This piece carries a 200 W servo motor on its machine and holds the front bearing. Stations are mm behind the mounting face; angles run anticlockwise from the right, seen from the rear.

- Machine: 80 square, pilot 70 h7 and 3 high, four M6 screws on a 90 circle at 45°, their 10 mm heads on the motor's side.
- Bearing, 35 across, from -1 to 10: 449 N radial, 68 N rearward.
- Bearing cover, 47.5 across, seated at 0: three M2 screws on a 43 circle, one at the top, tips at 4.2. All stays behind the pilot's front.
- Frame, from 11.5: bore 73 H7; four M3 screws on an 83 circle from 30°, tips at 5.5; a 2 mm dowel on an 80 circle at 292.5°, 3.5 proud.
- Coil ends between radii 20.5 and 33.8 reach forward to 7.5.
- 36 W of heat passes into the machine.
- 20,000 a year.

Heat, a bearing seat and a deep pocket for the coils point to aluminium. At 20,000 a year a die-casting tool pays, so it is A380, with only the working faces and holes machined.

The pilot, the 35.02 mm bearing seat and the 73 mm rear spigot are turned, and seat and spigot are held in line with the pilot. A shoulder of 30 mm bore at station 10 takes the rearward push. The bearing's hub stands inside the coil ends. It tapers from 40 to 37 mm across, which leaves 1.6 mm of wall at the shoulder.

The pocket's floor lies 2 mm behind the mounting face. Four ribs and three screw bosses rise from it to station 5, and so stay 2.5 mm short of the coil ends. A recess 49 mm across, its floor level with the mounting face, takes the bearing cover. Behind the 8 mm plate the corners are recessed to 25 mm from the middle, for the M6 heads and their key.

The part in CadQuery (millimetres):

```python
"""Flange."""

import math
import cadquery as cq

SIZE = 80
CORNER_R = 7
RECESS, RECESS_R, LOBE_R = 25, 7, 3  # the corner recesses give a key room at the mounting screws
FLANGE_T = 8
FRAME_Z = 11.5
STOCK = 0.5  # on cast faces that are machined
DRAFT = 1
CORE_DRAFT = 2.5
CAST_R = 1
LEAD_IN = 0.4
CLEAR_R = 60  # beyond the flange's corners
PILOT_D, PILOT_H = 70, 3  # h7 pilot of the 80 mm servo flange
BOLT_CIRCLE, BOLT_D = 90, 7  # for M6
DISH_D, DISH_FLOOR_D, DISH_DEPTH = 62, 58, 0.4  # the pilot's face is relieved inside its rim
WELL_D, WELL_Z = 49, 0  # the recess that keeps the bearing cover and its screws behind the pilot's face
M2, M3 = 2, 3
TIE_CIRCLE, TIE_ANGLE = 83, 30
CAP_SCREW_CIRCLE = 43
DOWEL_CIRCLE = 80
DOWEL_ANGLE = 292.5
DOWEL_DEPTH = 4.5
DOWEL_CLEAR = 2.1
FRONT_BEARING, FRONT_BEARING_Z = (15, 35, 11, 21.4), -1  # 6202, sealed, C3 clearance
COLLAR_Z = FRONT_BEARING_Z + FRONT_BEARING[2]
FRONT_SEAT_D = FRONT_BEARING[1] + 0.02  # within H7, with room for retaining compound
STATOR_D = 73
SPIGOT_L = 2
FLANGE_POCKET_D, FLANGE_FLOOR_Z = 69, 2
FLANGE_HUB_D, FLANGE_HUB_TIP_D, FLANGE_HUB_Z, SHOULDER_D = 40, 37, 11.5, 30
FLANGE_WALL, LOBE_FLOOR_Z, SPIGOT_PAD_W, TIE_BOSS_R = 2, 3, 20, 3
RIB_W, RIB_Z, CAP_BOSS_D = 2.5, 5, 5.5
FRONT_SPIGOT_R = STATOR_D / 2


def polar(r, angle):
    return r * math.cos(math.radians(angle)), r * math.sin(math.radians(angle))


def circle_of(d, count, start=0):
    return [polar(d / 2, start + k * 360 / count) for k in range(count)]


def slope(angle):
    return math.tan(math.radians(angle))


BOLTS = circle_of(BOLT_CIRCLE, 4, 45)
TIES = circle_of(TIE_CIRCLE, 4, TIE_ANGLE)
CAP_SCREWS = circle_of(CAP_SCREW_CIRCLE, 3, 90)
DOWEL = polar(DOWEL_CIRCLE / 2, DOWEL_ANGLE)


def body_outline(inset=0):
    """The square with four recessed corners that the flange's neck and the frame share."""
    reach = RECESS + 1
    recesses = cq.selectors.BoxSelector((-reach, -reach, -1), (reach, reach, 1))
    return (
        cq.Sketch()
        .rect(SIZE - 2 * inset, 2 * (RECESS - inset))
        .rect(2 * (RECESS - inset), SIZE - 2 * inset)
        .clean()
        .vertices(-recesses)
        .fillet(LOBE_R - inset)
        .reset()
        .vertices(recesses)
        .fillet(RECESS_R + inset)
        .reset()
    )


def recess_end(r, z):
    """The round end, of radius r, of a groove that follows the wall of a corner recess."""
    bend = RECESS + RECESS_R
    path_r = RECESS_R + FLANGE_WALL + 1.5 * CAST_R
    near, far = path_r - r, path_r + r
    return (
        cq.Workplane("XY", origin=(bend, bend, z))
        .moveTo(*polar(near, 260))
        .threePointArc(polar(near, 265), (0, -near))
        .threePointArc((r, -path_r), (0, -far))
        .threePointArc(polar(far, 265), polar(far, 260))
        .close()
        .val()
    )


def section(points, rounded=(), radius=CAST_R):
    """A half section through the z axis, from (radius, z) corners; those listed by index are rounded."""
    half = cq.Sketch().polygon([*points, points[0]])
    for k in rounded:
        half = half.vertices(cq.selectors.NearestToPointSelector((*points[k], 0))).fillet(radius).reset()
    return half


def turned(half):
    """The half section, revolved about the z axis."""
    return cq.Workplane("XZ").placeSketch(half).revolve(360, (0, 0, 0), (0, 1, 0))


FLANGE_FACE = [(CLEAR_R, 0), (PILOT_D / 2, 0), (PILOT_D / 2, LEAD_IN - PILOT_H), (PILOT_D / 2 - LEAD_IN, -PILOT_H)]
FLANGE_BORE = [(DISH_D / 2, -PILOT_H), (DISH_FLOOR_D / 2, DISH_DEPTH - PILOT_H), (WELL_D / 2, DISH_DEPTH - PILOT_H), (WELL_D / 2, WELL_Z),
               (FRONT_SEAT_D / 2 + LEAD_IN, WELL_Z), (FRONT_SEAT_D / 2, WELL_Z + LEAD_IN), (FRONT_SEAT_D / 2, COLLAR_Z), (SHOULDER_D / 2, COLLAR_Z),
               (SHOULDER_D / 2, FRAME_Z + SPIGOT_L)]
FLANGE_SPIGOT = [(FRONT_SPIGOT_R - LEAD_IN, FRAME_Z + SPIGOT_L), (FRONT_SPIGOT_R, FRAME_Z + SPIGOT_L - LEAD_IN),
                 (FRONT_SPIGOT_R, FRAME_Z), (CLEAR_R, FRAME_Z)]


def flange_casting():
    top, front = FRAME_Z + SPIGOT_L + STOCK, -PILOT_H - STOCK
    pocket_r, hub_r = FLANGE_POCKET_D / 2, FLANGE_HUB_D / 2
    lean = slope(CORE_DRAFT)

    square = cq.Sketch().rect(SIZE, SIZE).vertices().fillet(CORNER_R).reset()
    flange = cq.Workplane("XY", origin=(0, 0, FLANGE_T)).placeSketch(square).extrude(-FLANGE_T - STOCK, taper=DRAFT)
    neck = cq.Workplane("XY", origin=(0, 0, FLANGE_T)).placeSketch(body_outline()).extrude(FRAME_Z + STOCK - FLANGE_T, taper=DRAFT)
    pilot = cq.Workplane("XY", origin=(0, 0, front)).circle(PILOT_D / 2 + STOCK).extrude(-front)
    spigot = cq.Workplane("XY", origin=(0, 0, FRAME_Z)).circle(FRONT_SPIGOT_R + STOCK).extrude(top - FRAME_Z)
    flange = flange.union(neck).union(pilot).union(spigot)

    # The pocket for the coil ends, round the bearing's hub
    flange = flange.cut(turned(section(
        [(0, top), (pocket_r, top), (pocket_r - (top - FLANGE_FLOOR_Z) * lean, FLANGE_FLOOR_Z),
         (hub_r + (FLANGE_T - FLANGE_FLOOR_Z) * lean, FLANGE_FLOOR_Z), (hub_r, FLANGE_T),
         (FLANGE_HUB_TIP_D / 2, FLANGE_HUB_Z), (0, FLANGE_HUB_Z)], rounded=(2, 3))))

    # It runs out into the lobes, and leaves four pads of the spigot
    gap = SIZE / 2 + 2 * SPIGOT_L * lean
    flange = flange.cut(
        cq.Workplane("XY", origin=(0, 0, top))
        .rarray(SIZE / 2 + SPIGOT_PAD_W, SIZE / 2 + SPIGOT_PAD_W, 2, 2)
        .rect(gap, gap)
        .extrude(-SPIGOT_L, taper=CORE_DRAFT)
    )
    reach = 3 * TIE_BOSS_R
    shift = reach / 2 - TIE_BOSS_R
    patch = cq.Sketch().rect(reach, reach).vertices().fillet(TIE_BOSS_R).reset()
    corners = (
        body_outline(inset=FLANGE_WALL)
        .rect(SIZE, SPIGOT_PAD_W, mode="s")
        .rect(SPIGOT_PAD_W, SIZE, mode="s")
        .circle(hub_r + 5 * CAST_R, mode="s")
        .push([(x + math.copysign(shift, x), y + math.copysign(shift, y)) for x, y in TIES])
        .face(patch, mode="s")
        .reset()
        .push([DOWEL])
        .circle(TIE_BOSS_R, mode="s")
        .reset()
        .clean()
    )
    rim_z = FRAME_Z + STOCK
    rim_r = 1.5 * CAST_R
    floor_r = rim_r - (rim_z - LOBE_FLOOR_Z) * lean
    for face in corners.faces().vals():
        for core in face.outerWire().offset2D(-rim_r):
            rim = core.offset2D(rim_r)[0].moved(cq.Location((0, 0, rim_z)))
            floor = core.offset2D(floor_r)[0].moved(cq.Location((0, 0, LOBE_FLOOR_Z)))
            corner = cq.Workplane(obj=cq.Solid.makeLoft([rim, floor], True))
            centre = corner.val().Center()
            if centre.x > 0 and centre.y > 0:
                # This corner reaches a little further, beside the tie screw's boss
                corner = corner.union(cq.Workplane(obj=cq.Solid.makeLoft(
                    [recess_end(rim_r, rim_z), recess_end(floor_r, LOBE_FLOOR_Z)], True)))
            flange = flange.cut(corner.faces("<Z").edges().fillet(0.6 * CAST_R))

    ribs = cq.Sketch()
    for angle in (TIE_ANGLE + 90 * k for k in range(4)):
        ribs = (
            ribs.push([polar((TIE_CIRCLE / 2 + hub_r - CAST_R) / 2, angle)])
            .rect(TIE_CIRCLE / 2 - hub_r + CAST_R, RIB_W, angle)
            .reset()
        )
    ribs = ribs.push(CAP_SCREWS).circle(CAP_BOSS_D / 2).reset().clean()
    return flange.union(
        cq.Workplane("XY", origin=(0, 0, FLANGE_FLOOR_Z - STOCK))
        .placeSketch(ribs)
        .extrude(RIB_Z - FLANGE_FLOOR_Z + STOCK, taper=CORE_DRAFT)
    )


flange = flange_casting().intersect(turned(section(FLANGE_FACE + FLANGE_BORE + FLANGE_SPIGOT)))
flange = (
    flange.copyWorkplane(cq.Workplane("XY", origin=(0, 0, FRAME_Z + SPIGOT_L)))
    .pushPoints(BOLTS)
    .hole(BOLT_D)
    .pushPoints(CAP_SCREWS)
    .hole(M2)
)
flange = (
    flange.copyWorkplane(cq.Workplane(cq.Plane(origin=(0, 0, 0), xDir=(1, 0, 0), normal=(0, 0, -1))))
    .pushPoints([(x, -y) for x, y in TIES])
    .cskHole(M3, M3 + 2 * LEAD_IN, 90)
)
flange = (
    flange.copyWorkplane(cq.Workplane("XY", origin=(0, 0, FRAME_Z)))
    .pushPoints([DOWEL])
    .cskHole(DOWEL_CLEAR, DOWEL_CLEAR + 2 * LEAD_IN, 90, DOWEL_DEPTH)
)

result = flange
```
